Swivels in a pool cleaner's feed hose let it untwist. One half is a hollow stem that turns on loose balls, held in by a welded cap. This part is the other half, which joins the next length of hose.

Datum: the swivel's middle, z = 0; the stem leaves toward +z.

- Stem nose: 16.0 mm in diameter at z = 0.5, 15.8 mm at z = -9.8, end at z = -10.2.
- Stem flange: 23.3 mm in diameter, z = 0.5 to 3. The balls lie above it.
- Cap: welds on at z = 7, 27.2 mm outside, with a spigot 24 mm in diameter.
- Hose: 15 mm bore, 20 mm outside, leaving toward -z.
- 3 bar at most, 35 l/min.
- It must turn almost without drag; weeping up to 2 l/min is allowed.
- 80,000 a year.

Since it may weep, the joint needs no rubber seal, and that removes most of the drag. The stem's nose runs in a plain sleeve with 0.05 mm of play a side over some 10 mm. At 3 bar, friction takes about 0.27 MPa and speeding the water up 0.03 MPa, so 2.5 mm² × 6.0 m/s = 15 cm³/s or 0.9 l/min gets through with the stem centred, and more if it sits off centre. Only 2 l/min is allowed, and a play of 0.08 mm a side would pass 4.0 mm² × 11.4 m/s = 46 cm³/s or 2.7 l/min even with the stem centred. The leak through this gap has to be tested. Acetal suits the sleeve because it slides wet, and it also welds to the cap.

The sleeve stands free inside the pocket, with a ring-shaped gap round it. This keeps sleeve and outer wall both near 1.6 mm, so the bore doesn't sink or go oval as it cools. The sleeve ends 0.25 mm below the stem's flange. Pressure pushes the stem outward, at most 201 mm² × 0.3 MPa = 60 N, onto the balls and cap.

The hose tail is 24 mm long, with a 15.3 mm shank and two ridges of 16 mm. Its bore is 12.2 mm at the tip. Jaws form the ridges.

The part in build123d (millimetres):

```python
"""Swivel housing."""

from math import radians, sin, tan
from build123d import *

STRETCH = 0.02  # of the hose on its tail
HOSE_BORE = 7.5
BARB_L = 24


def sketch(points, plane=Plane.XY):
    """A closed outline: (u, v) is a corner, (u, v, r) a rounded corner, a list of points a smooth curve."""
    ends = [(Vector(*p[0]), Vector(*p[-1])) if isinstance(p, list) else (Vector(*p[:2]),) * 2 for p in points]
    runs = []
    for k, p in enumerate(points):
        if isinstance(p, list):
            spots = [Vector(*q) for q in p]
            runs.append((spots[0], Edge.make_three_point_arc(*spots) if len(p) == 3 else Edge.make_spline(spots), spots[-1]))
        elif len(p) == 3:
            c = ends[k][0]
            a, b = (ends[k - 1][1] - c).normalized(), (ends[(k + 1) % len(points)][0] - c).normalized()
            half = radians(a.get_angle(b)) / 2
            start, end = c + a * (p[2] / tan(half)), c + b * (p[2] / tan(half))
            runs.append((start, Edge.make_three_point_arc(start, c + (a + b).normalized() * (p[2] / sin(half) - p[2]), end), end))
        else:
            runs.append((ends[k][0], None, ends[k][0]))
    edges = []
    for (_, edge, end), (start, _, _) in zip(runs, runs[1:] + runs[:1]):
        edges += [edge] if edge else []
        edges += [Edge.make_line(end, start)] if (end - start).length > 1e-6 else []
    return plane * Face(Wire(edges))


def turn(*points, at=Location(), mode=Mode.ADD):
    """Revolves a section (radius, height) about the z of a place."""
    revolve(at * sketch(points, Plane.XZ), Axis(at.position, Plane(at).z_dir), mode=mode)


def barb(z, way=1, r=HOSE_BORE, length=BARB_L, ridge=0.5):
    """Outline of a hose tail from its shoulder at z to its tip."""
    shank = round(r * (1 + STRETCH) + 0.02, 2)
    steps = [(shank, 0), (shank, 0.36), (r + ridge, 0.38), (shank, 0.66), (shank, 0.72), (r + ridge, 0.74), (r - 0.4, 1)]
    return [(radius, z + way * length * s) for radius, s in steps]


NECK_R, WAY_R = 8.4, 6.1  # neck of a hose tail and its bore at the tip
SWIVEL_END = 29  # middle of a swivel to the shoulder of either hose tail
POCKET_R, POCKET_Z = 11.85, (-6.4, 7)
RACE_BALL_R = 1.5
RACE_Z = 4.2
RACE_DEPTH = 0.35
STEM_FLANGE = (0.5, RACE_Z - RACE_BALL_R + RACE_DEPTH)
NOSE_R, NOSE_PLAY, NOSE_Z, NOSE_DRAFT = 8, 0.05, -10.2, 0.011


def journal(z, play=0):
    return NOSE_R + play + NOSE_DRAFT * z, z


def swivel_pocket(floor):
    """Outline of a housing's inside from its rim: the room for the balls, then the sleeve in which the stem's nose runs."""
    top = STEM_FLANGE[0] - 0.25
    return [(POCKET_R + 0.15, POCKET_Z[1]), (POCKET_R - 0.04, floor), (NOSE_R + 1.7, floor), (NOSE_R + 1.55, top), (NOSE_R + 0.45, top), journal(top - 0.5, NOSE_PLAY), journal(NOSE_Z - 0.4, NOSE_PLAY)]


with BuildPart() as housing:
    turn((WAY_R, -SWIVEL_END - BARB_L), *barb(-SWIVEL_END, -1)[::-1], (NECK_R, -SWIVEL_END), (NECK_R + 0.3, -13.5), (10.4, -8.4), (13.3, -8.4, 1), (13.6, POCKET_Z[1]),
         *swivel_pocket(POCKET_Z[0]), (WAY_R + 0.52, NOSE_Z - 0.4))

result = housing.part
```
